- Carries the fixed end of a robot's drag chain and lets 13 cables and an air tube rise into it.
- Datum: sideways from the upright face of a support angle, back from the column's centre, up from the chain's foot.
- Support angle: face 60 to 135 mm back and 12 to 72 mm up, with M6 threads 113 mm back, 27 and 57 mm up.
- Chain foot: M4 clearance holes 37 and 87 mm out, 78 and 94 mm back. Its screws go in from above.
- Cable grommet: for an opening of 36 × 34 mm, centred 62 mm out and 88 mm back.
- A closed box lies 14 mm below the chain's foot, so no tool reaches in there.
- Load: a fitter's hand, 100 N on the outer edge.
- Dry hall; 300 a year.

An upright face and a level foot call for an angle, so I bend one from laser-cut DC01 and zinc plate it. The level part reaches 102 mm out and 82 mm along the chain. The upright is 75 mm high and has two 6.6 mm holes for the M6 screws.

Nuts under the shelf could not be held once the box is in place. The four chain holes are therefore 5.4 mm, for M4 clinch nuts pressed in on the bench. The cable opening lies between them, with 4 mm corner radii.

Thickness follows from the hand load. 100 N at about 99 mm is 9.9 N·m. In 3 mm sheet that makes 80 MPa at the bend, 81 MPa beside the cable opening and at most 88 MPa across the lower screw hole. In 2 mm sheet the last would be 197 MPa, and soft DC01 may yield from 140 MPa.

The part in FreeCAD (millimetres):

```python
"""Chain shelf."""

import math

import FreeCAD as App
import Part
from FreeCAD import Vector

CLEAR = {3: 3.4, 4: 4.5, 5: 5.5, 6: 6.6, 8: 9, 10: 11}
CLINCH_NUT = {3: (4.2, 6.3, 1.5), 4: (5.4, 7.9, 2), 6: (8.7, 11, 4)}  # self-clinching nuts carry the threads in sheet: hole, body, height
CLINCH_HOLE = {size: nut[0] for size, nut in CLINCH_NUT.items()}


def grid(across, along):
    return [(a, b) for a in across for b in along]


def pair(a):
    return (-a, a)


COLUMN_W = 120
CHAIN_X = -122
CHAIN_START = (118, 262)
CHAIN_SCREWS = grid(pair(25), (24, 40))
PLATE_T = 3
SHELF_W = 102
SHELF_Y = (58, 140)
SHELF_H = 75
SHELF_SCREWS, CABLE_GAP, CABLE_GAP_Y = grid([113], (27, 57)), (36, 34), 88
UP = Vector(0, 0, 1)
BEHIND = Vector(0, 1, 0)
LEFT = Vector(-1, 0, 0)


def holes(places, normal, diameter, depth):
    return [Part.makeCylinder(diameter / 2, depth, place, -normal) for place in places]


def rounded(centre, width, height, radius, depth):
    corner = centre - Vector(width / 2, height / 2, 0)
    block = Part.makeBox(width, height, depth, corner)
    upright = [e for e in block.Edges if e.BoundBox.ZLength > depth / 2]
    return block.makeFillet(radius, upright)


def folded(width, height, thickness, y):
    """The section of a sheet with a square bend whose inside radius is one thickness."""
    t = thickness
    inside, outside = t, 2 * t
    centre = Vector(-outside, y, outside - t)
    middle = Vector(math.sqrt(0.5), 0, -math.sqrt(0.5))

    outer_top = Vector(0, y, height)
    outer_a = centre + Vector(outside, 0, 0)
    outer_b = centre - Vector(0, 0, outside)
    outer_end = Vector(-width, y, -t)
    inner_end = Vector(-width, y, 0)
    inner_b = centre - Vector(0, 0, inside)
    inner_a = centre + Vector(inside, 0, 0)
    inner_top = Vector(-t, y, height)

    edges = [
        Part.LineSegment(outer_top, outer_a).toShape(),
        Part.Arc(outer_a, centre + middle * outside, outer_b).toShape(),
        Part.LineSegment(outer_b, outer_end).toShape(),
        Part.LineSegment(outer_end, inner_end).toShape(),
        Part.LineSegment(inner_end, inner_b).toShape(),
        Part.Arc(inner_b, centre + middle * inside, inner_a).toShape(),
        Part.LineSegment(inner_a, inner_top).toShape(),
        Part.LineSegment(inner_top, outer_top).toShape(),
    ]
    return Part.Face(Part.Wire(edges))


t, x = PLATE_T, CHAIN_X + COLUMN_W / 2
shelf = folded(SHELF_W, SHELF_H, t, SHELF_Y[0]).extrude(BEHIND * (SHELF_Y[1] - SHELF_Y[0]))

cuts = holes([Vector(-t, y, z) for y, z in SHELF_SCREWS], LEFT, CLEAR[6], t)
cuts += holes([Vector(x + a, CHAIN_START[0] - b, 0) for a, b in CHAIN_SCREWS], UP, CLINCH_HOLE[4], t)
cuts.append(rounded(Vector(x, CABLE_GAP_Y, -t), *CABLE_GAP, 4, t))
for tool in cuts:
    shelf = shelf.cut(tool)

result = shelf
Part.show(result)
```
